Each of a bridge's two columns needs a panel that closes its cover on the side where the camera head travels; that makes 120 a year, left and right. Measured rearward and upward from the crossbeam's upper front edge, the cover runs from −102 to 150 and from 4 down to −722, and below −207 its front swings out, first on a radius of 480, to −255 at −568. Its top corners are rounded, 50 in front and 18 at the rear. The beam passes through the panel. It is 135 deep on top, 244 high in front and 12 deep at the bottom, with a back that is upright for 31 and then slopes, and it is lowered in after the panel is on. A screw boot of 50 mm diameter at 113/−225 comes in from the rear, and a polyurethane buffer of 25 mm diameter at 123/−118 swells when it is hit. M4 holes in the column lie at −40 and 105, at heights −677 and −382. The column's face is flat, hands touch the edges, and the panel carries no load. Servo cables at 220 V run inside the right cover, so the panel must be earthed through its screws.

With a flat column behind it and no load, a flat sheet is enough: 2 mm 5052, laser-cut and powder-coated white. One shape fits both sides, because a flat panel can be turned over.

The outline follows the cover, 405 × 726 mm overall. The order of assembly shapes the openings. The beam comes from above, so its cutout is open at the top edge, with 1 mm of clearance in front and about 1.4 mm along the slope. This leaves a tongue 14 mm wide behind the beam. The boot comes from behind, so its opening, 56 mm high, runs out to the rear edge and clears the boot by 3 mm. The buffer gets a 29 mm hole, 2 mm larger all round, for its bulge.

Four 4.5 mm holes take M4 button screws. Under the screw heads the sheet is left bare of powder, on both faces because it may be turned over, so that the screws earth it to the column. The sheet is too large to tumble, so its cut edges are broken 0.3 mm by hand. The 4.5 mm holes stay as cut under their screw heads. The 29 mm hole is drawn as cut too, but the 2 mm gap round the buffer leaves its rim open to fingers, so it must also be broken 0.3 mm, on both faces.

The model, in build123d:

```python
"""Inner cheek. Y points rearward and Z up, X = 0 is the middle of the sheet, and the crossbeam's upper front edge lies at Y 20, Z 902."""

import math
from collections import defaultdict
from types import SimpleNamespace as Sizes
from build123d import *

UP, DOWN, FRONT, REAR, LEFT, RIGHT = (0, 0, 1), (0, 0, -1), (0, -1, 0), (0, 1, 0), (-1, 0, 0), (1, 0, 0)
SIDES = (1, -1)
CUT = Mode.SUBTRACT
Y_RANGE = (-443, 563)
X_RANGE = (-247, 559)
Z_RANGE = (-10, 203)
SLOW_ZONE = 44
BRIDGE_Y, HEAD_X = -32, -156
LEG_H = 430
GRANITE_H = 220
RAIL_H = 58
SHEET, BEND = 2, 2
EDGE_BREAK = 0.3  # on the cut edges that a hand meets, where a sheet is too large to tumble
PADS = {80: (30, 5.5), 50: (16, 5.5), 30: (14, 5)}
PAD_BACK = 5
WALL = 20
STAND_OFF = PADS[50][0] + PAD_BACK
FOOT_TOP = 75
TIE_B = 160
READER_Y = 170
SENSOR_POST_H = RAIL_H + STAND_OFF + WALL - FOOT_TOP
Y_SCREW_X, Y_SCREW_Z = 145, 44
COVER_IN = 512
COVER_LOW = 180
COVER_TOP = 906
COVER_TOE, COVER_FRONT, COVER_REAR, TOE_TOP = -235, -82, 170, 334
COVER_SECTION = [(COVER_REAR, COVER_LOW), (COVER_REAR, COVER_TOP, 16), (COVER_FRONT, COVER_TOP, 48), (COVER_FRONT, 530, 480),
                 (COVER_TOE, TOE_TOP, BEND), (COVER_TOE, COVER_LOW)]
COLUMN_X = COVER_IN + SHEET
COLUMN_PAD = 18
BEAM_Y, BEAM_TOP, BEAM_H = 20, 902, 244
BEAM_B, BEAM_TIP, SLOPE = 135, 12, 30
SIN, COS = math.sin(math.radians(SLOPE)), math.cos(math.radians(SLOPE))
BEAM_SECTION = [(0, 0), (0, -BEAM_H), (BEAM_TIP, -BEAM_H), (BEAM_B, (BEAM_B - BEAM_TIP) * COS / SIN - BEAM_H), (BEAM_B, 0)]
YOKE_X = 66
SLOPE_READER = 132
SLOPE_BUFFER = 165
X_SCREW_Y, X_SCREW_Z = 113, -225
PLATE_FRONT = -STAND_OFF - WALL
GUIDE_LOW = -117
GUIDE_TOP = 123
Z_SCREW_Y = -88
DECK_T = 12
GUIDE_MID = (GUIDE_LOW + GUIDE_TOP) / 2
RAM_BACK = -124
RAM_FRONT = -158
CAP_T = 8
END_WALL = 4
SHAFT_GAP = 2
Y_HEEL = 20  # more foot behind the Y end block's screws, so that the buffer can't tip it off the granite
LINK_L = 70
LINK_STUD = 10
X_SOLE_T = 10
SERVO_60 = dict(flange=60, pilot=50, bolt_circle=70, bolt=5, shaft=14, shaft_l=30, coupling=34, width=86, height=62, cap=56)
SERVO_80 = dict(flange=80, pilot=70, bolt_circle=90, bolt=6, shaft=19, shaft_l=35, coupling=44, width=112, height=88, cap=68)
Y = Sizes(name="Y", d=25, lead=20, nut=47, nut_l=57, rim=74, rim_t=12, flats=56, pcd=60, angle=30, nut_bolt=6, end=17, end_l=25, fixed=(7204, 20, 47, 14),
          floating=(6004, 20, 42, 12), groove=(19, 1.2), buffer=(44, 25), link=(10, 3), bracket_l=45, range=Y_RANGE, watts=750, torque=2.4, motor_l=100, **SERVO_80)
X = Sizes(name="X", d=20, lead=20, nut=39, nut_l=47, rim=62, rim_t=10, flats=46, pcd=50, angle=30, nut_bolt=5, end=12, end_l=18, fixed=(7202, 15, 35, 11),
          floating=(6002, 15, 32, 9), groove=(14.3, 1), buffer=(25, 30), link=(8, 2.5), bracket_l=20, range=X_RANGE, watts=400, torque=1.27, motor_l=86, **SERVO_60)
Z = Sizes(name="Z", d=16, lead=5, nut=28, nut_l=50, rim=48, rim_t=10, flats=40, pcd=38, angle=45, nut_bolt=5, end=10, end_l=18, fixed=(7201, 12, 32, 10),
          floating=(6000, 10, 26, 8), groove=(9.6, 1), buffer=(28, 15), link=(8, 2.5), bracket_l=40, range=Z_RANGE, watts=200, torque=0.64, motor_l=110, **SERVO_60)
METRIC = {2.5: (0.45, 2.9, 4.5, 2, 5), 3: (0.5, 3.4, 5.5, 2.5, 6.5), 4: (0.7, 4.5, 7, 3, 7.5), 5: (0.8, 5.5, 8.5, 4, 9.5),
          6: (1, 6.6, 10, 5, 11), 8: (1.25, 9, 13, 6, 14.5), 10: (1.5, 11, 16, 8, 17.5), 24: (3, 26, 36, 19, 40)}


def frame(origin, z=UP, x=None):
    return Plane(origin, x_dir=x, z_dir=z).location


def grid(xs, ys, zs):
    return [(x, y, z) for x in xs for y in ys for z in zs]


def pair(half, middle=0):
    return (middle - half, middle + half)


def ring_of(d, angles, z):
    return [(d / 2 * math.cos(math.radians(a)), d / 2 * math.sin(math.radians(a)), z) for a in angles]


CORNERS = (45, 135, 225, 315)
TABLE = Pos(0, 0, LEG_H + GRANITE_H)
BRIDGE = TABLE * Pos(0, BRIDGE_Y, 0)
COLUMNS = [TABLE * Pos(s * COLUMN_X, 0, 0) for s in SIDES]
BEAM = TABLE * Pos(0, BEAM_Y, BEAM_TOP)
HEAD = BEAM * Pos(HEAD_X, 0, 0)
SLOPE_WAY = HEAD * frame((0, BEAM_TIP, -BEAM_H), (0, COS, -SIN), LEFT)
X_BUFFERS = [Pos(-HEAD_X, 0, 0) * SLOPE_WAY * frame((-s * COLUMN_X, SLOPE_BUFFER, STAND_OFF + 12), (s, 0, 0)) for s in SIDES]
Y.reader = BRIDGE * frame((-8, READER_Y, RAIL_H), UP, REAR)
X.reader = SLOPE_WAY * frame((0, SLOPE_READER, 0), UP, LEFT)  # its scale faces down, out of the dust
Z.reader = HEAD * frame((0, RAM_FRONT, GUIDE_MID), FRONT, DOWN)


def screws(d, length, grip, at, points, out, sink=0, head="Cap"):
    """Screws whose tapped holes open at the points. Their heads lie a grip further out, in counterbores of depth sink."""
    mouths = [a * frame(p, out) for a in (at if isinstance(at, list) else [at]) for p in points]
    return Sizes(d=d, length=length, grip=grip, sink=sink, head=head, mouths=mouths, depth=math.ceil(length - grip + 2 * METRIC[d][0]))


def both_sides(d, length, grip, at, points, out, **more):
    right, left = (screws(d, length, grip, at, [(s * x, y, z) for x, y, z in points], (s * out[0], *out[1:]), **more) for s in SIDES)
    right.mouths += left.mouths
    return right


PAD_X = COLUMN_X + COLUMN_PAD
Y.at = BRIDGE * frame((Y_SCREW_X, TIE_B / 2 + Y.rim_t + Y_RANGE[1] + Y.buffer[1] + CAP_T, Y_SCREW_Z), FRONT, RIGHT)
X.at = BEAM * frame((PAD_X, X_SCREW_Y, X_SCREW_Z), LEFT, DOWN)
Z.at = HEAD * frame((0, Z_SCREW_Y, GUIDE_TOP + DECK_T), DOWN, LEFT)
for axis, roll in ((Y, 0), (X, SLOPE), (Z, 0)):
    axis.journal = 2 * axis.fixed[3] + 14
    axis.housing_l = axis.journal + axis.end_l + SHAFT_GAP + axis.shaft_l
    axis.reach = axis.rim_t + LINK_L + axis.bracket_l
    swept = CAP_T + axis.range[1] - axis.range[0] + axis.reach
    axis.gap = PAD_X - swept / 2 if axis is X else axis.buffer[1]  # left at each end, for the closed boot or the buffer
    axis.end_z = swept + 2 * axis.gap
    axis.thread_l = axis.end_z + END_WALL + 1
    axis.end_t = END_WALL + axis.floating[3] + 4 + (Y_HEEL if axis is Y else 0)
    axis.nut_at = axis.at * Pos(0, 0, CAP_T + axis.gap + axis.range[1] + axis.rim_t) * Rot(0, 0, roll)
    axis.end_at, axis.motor_at = axis.at * Pos(0, 0, axis.end_z), axis.at * Pos(0, 0, -axis.housing_l)
    axis.cap_screws = screws(4, 12, 3.5, axis.at, ring_of(axis.cap - 11, CORNERS, 0), UP, 4.5)
    axis.motor_screws = screws(axis.bolt, 16, 6, axis.motor_at, ring_of(axis.bolt_circle, CORNERS, 0), DOWN)
    axis.coupling_at = axis.motor_at * Pos(0, 0, axis.shaft_l + SHAFT_GAP / 2)
    axis.coupling_screws = screws(axis.bolt - 1, 12, 5, axis.coupling_at, grid([axis.coupling / 3], [-0.5], pair(axis.end_l - 6)), REAR, axis.coupling / 2 - 3)
    axis.nut_holes = ring_of(axis.pcd, (*pair(axis.angle), *pair(axis.angle, 180)), 0)
    axis.nut_screws = screws(axis.nut_bolt, 16 if axis.rim_t == 10 else 20, axis.rim_t, axis.nut_at, axis.nut_holes, DOWN)
    axis.link_studs = screws(axis.nut_bolt, LINK_STUD, 0, axis.nut_at * Pos(0, 0, LINK_L), axis.nut_holes, DOWN)
X_NUT_H = (X_SCREW_Y - BEAM_TIP) * COS - (X_SCREW_Z + BEAM_H) * SIN - STAND_OFF - WALL
Y.bracket, X.bracket, Z.bracket = (48, -32, FOOT_TOP - Y_SCREW_Z), (39, -25, X_NUT_H), (26, RAM_BACK - Z_SCREW_Y, 20)  # half width, y from, y to
Y.end_block, X.end_block, Z.end_block = (44, -Y_SCREW_Z, 28), (43, -31, 31), (30, -20, PLATE_FRONT - Z_SCREW_Y)
Y.housing_screws = screws(8, 90, 70, Y.at, grid(pair(46), [-Y_SCREW_Z], (-16, -84)), REAR, 18)
X.housing_screws = screws(5, 60, 50, X.at, grid(pair(36), pair(20), [0]), DOWN, X.housing_l - 50)
Z.housing_screws = screws(5, 60, 50, Z.at, grid(pair(36), pair(20), [0]), DOWN, Z.housing_l - 50)
Y.end_screws = screws(8, 80, 60, Y.end_at, grid(pair(33), [-Y_SCREW_Z], [(Y.end_t - Y_HEEL) / 2]), REAR, 12)
X.end_screws = screws(5, 20, 10, X.end_at, grid(pair(36), pair(20), [0]), UP, 7)
Z.end_screws = screws(5, 60, 50, Z.end_at, grid(pair(22), [Z.end_block[2]], [Z.end_t / 2]), FRONT, 17)
Y.bracket_screws = screws(8, 45, 30, Y.nut_at, grid(pair(38), [Y.bracket[2]], (LINK_L + 12, LINK_L + 34)), REAR, 10)
X.bracket_screws = screws(6, 20, X_SOLE_T, SLOPE_WAY, grid(pair(YOKE_X), pair(31, (X_SCREW_Y - BEAM_TIP) * SIN + (X_SCREW_Z + BEAM_H) * COS), [STAND_OFF + WALL]), UP)
Z.bracket_screws = screws(6, 35, 25, Z.nut_at, grid([0], [Z.bracket[1]], (LINK_L + 10, LINK_L + 30)), FRONT, 9)
CHEEK_SCREWS = both_sides(4, 10, SHEET, TABLE, grid([COLUMN_X], (-20, 125), (225, 520)), LEFT, head="Button")
for axis in (Y, X, Z):
    axis.reader_screws = screws(3, 16, 10, axis.reader, grid(pair(11), [5], [11]), FRONT)
    axis.switch_screws = screws(3, 16, 8, axis.reader, grid((-SLOW_ZONE, 0, SLOW_ZONE), [-5], [24]), FRONT)
Y.mount_screws = screws(4, 40, SENSOR_POST_H + 6, Y.reader, grid(pair(YOKE_X), [0], [FOOT_TOP - RAIL_H]), UP)
X.mount_screws, Z.mount_screws = (screws(4, 12, 6, a.reader, grid(pair(YOKE_X), [0], [STAND_OFF + WALL]), UP) for a in (X, Z))


def rod(d, z0, z1, places=(Location(),), mode=Mode.ADD):
    with Locations(*[at * Pos(0, 0, (z0 + z1) / 2) for at in places]):
        Cylinder(d / 2, abs(z1 - z0), mode=mode)


def outline(plane, corners):
    """A closed sketch through corners (u, v) or (u, v, radius)."""
    area = sum(a[0] * b[1] - a[1] * b[0] for a, b in zip(corners, [*corners[1:], corners[0]]))
    with BuildSketch(plane) as sketch:
        Polygon(*[c[:2] for c in corners[::1 if area > 0 else -1]], align=None)
        for u, v, *radius in corners:
            if radius:
                fillet(sketch.vertices().sort_by_distance((u, v, 0))[0], radius[0])
    return sketch.sketch


def window(plane, us, vs, radius):
    return outline(plane, [(us[0], vs[0], radius), (us[1], vs[0], radius), (us[1], vs[1], radius), (us[0], vs[1], radius)])


def skins(section, t):
    """Both surfaces of a bent sheet. It lies left of the section, whose corners carry the inner bend radii."""
    runs = [(Vector(*b[:2]) - Vector(*a[:2])).normalized() for a, b in zip(section, section[1:])]
    near, far = [], []
    for (u, v, *r), a, b in zip(section, [runs[0], *runs], [*runs, runs[-1]]):
        shift, outer = Vector(-a.Y - b.Y, a.X + b.X) * (t / (1 + a.dot(b))), a.cross(b).Z > 0
        near.append((u, v, *[q + t * outer for q in r]))
        far.append((u + shift.X, v + shift.Y, *[q + t * (not outer) for q in r]))
    return near, far


def break_edges(sheet, t, size, where=lambda edge: True):
    """Chamfers both rims of a sheet's cut outline; the round holes are cut later and drawn sharp, though the buffer's must be broken too. Size 0 leaves it as it is cut."""
    normals = defaultdict(list)
    for face in sheet.faces():
        for edge in face.edges():
            normals[edge].append(face.normal_at(edge @ 0.5))
    square = [edge for edge, sides in normals.items() if sides[0].dot(sides[-1]) < 0.9]
    if size:
        add(sheet.chamfer(size, None, [e for e in square if where(e) and not e.is_closed and abs(e.length - t) > 0.01]), mode=Mode.REPLACE)


def local(at, places):
    return [at.inverse() * p for p in places]


def clear(at, *patterns, play=0):
    for p in patterns:
        rod(METRIC[p.d][1] + play, 0, p.grip, local(at, p.mouths), CUT)
        if p.sink:
            rod(METRIC[p.d][4], p.grip, p.grip + p.sink, local(at, p.mouths), CUT)


def make_outer_cheek(edge_break=EDGE_BREAK):
    with BuildPart() as cheek:
        extrude(outline(Plane.YZ, skins(COVER_SECTION, SHEET)[0]), SHEET / 2, both=True)
        break_edges(cheek.part, SHEET, edge_break)
    return cheek.part


edge_break = EDGE_BREAK

gap = [(-1, 10), (-1, -BEAM_H - 1), (BEAM_TIP + 1, -BEAM_H - 1), (BEAM_B + 1, BEAM_SECTION[3][1] - 1), (BEAM_B + 1, 10)]
at_beam = Plane((0, BEAM_Y, BEAM_TOP), x_dir=REAR, z_dir=RIGHT)
with BuildPart() as cheek:
    add(make_outer_cheek(edge_break=0))
    extrude(outline(at_beam, gap), SHEET, both=True, mode=CUT)
    extrude(window(at_beam, (X_SCREW_Y - X.cap / 2, 200), pair(X.cap / 2, X_SCREW_Z), X.cap / 2 - 1), SHEET, both=True, mode=CUT)
    break_edges(cheek.part, SHEET, edge_break)
    rod(X.buffer[0] + 4, *pair(2 * SHEET), local(COLUMNS[0], X_BUFFERS), CUT)
    clear(COLUMNS[0] * Pos(-SHEET / 2, 0, 0), CHEEK_SCREWS)

result = cheek.part
```
